A robot's floor track stands on M20 levelling screws, and this part goes between each screw and the concrete. The screw has a flat tip of 17 mm and presses straight down with up to 20 kN. Two M16 anchors, bonded into the floor, stand 60 mm to each side of the screw's axis and pass through the part. The track's foot lies 24 mm above the floor, and at least 10 mm of that must stay free for levelling and grout. The hall is dry and dusty. 2,400 are needed a year.

The screw's tip alone would press on the floor with 20,000 / 227 = 88 MPa, which crushes concrete. Steel bears it, so the part is a plate that spreads the load: 220 x 100 mm brings the mean pressure down to about 0.9 MPa, and even if only 60 x 60 mm round the screw bore, it would be 5.6.

I make it 12 mm thick. That leaves 12 of the 24 mm under the foot, more than the 10 asked for. The screw bears on the plain middle, with no pocket, so its tip can turn while the track is levelled.

The two anchor holes are 17.5 mm, 120 apart. Their 0.75 mm of play all round takes up some scatter of holes drilled in concrete, and the anchors then keep the plate under its screw. The outline and both holes come off the laser in one cut from S235 sheet. The corners are rounded to R10, and paint keeps rust off.

The model, in FreeCAD:

```python
"""Floor plate."""

import FreeCAD as App
import Part
from FreeCAD import Vector

CLEAR = {3: 3.4, 4: 4.5, 5: 5.5, 6: 6.6, 8: 9, 10: 11, 12: 13.5, 16: 17.5, 20: 22}
SIDES = (-1, 1)


def pair(distance):
    return [(i * distance / 2, 0) for i in SIDES]


WALL_THICKNESS = 12
FLOOR_PLATE = (220, 100, 10)
ANCHOR_SPACING = (120, 700)

length, width, radius = FLOOR_PLATE
thickness = WALL_THICKNESS

piece = Part.makeBox(length, width, thickness, Vector(-length / 2, -width / 2, 0))
corners = [e for e in piece.Edges if e.BoundBox.ZLength > thickness / 2]
piece = piece.makeFillet(radius, corners)

holes = [
    Part.makeCylinder(CLEAR[16] / 2, thickness + 2, Vector(x, y, -1))
    for x, y in pair(ANCHOR_SPACING[0])
]

result = piece.cut(holes)
Part.show(result)
```
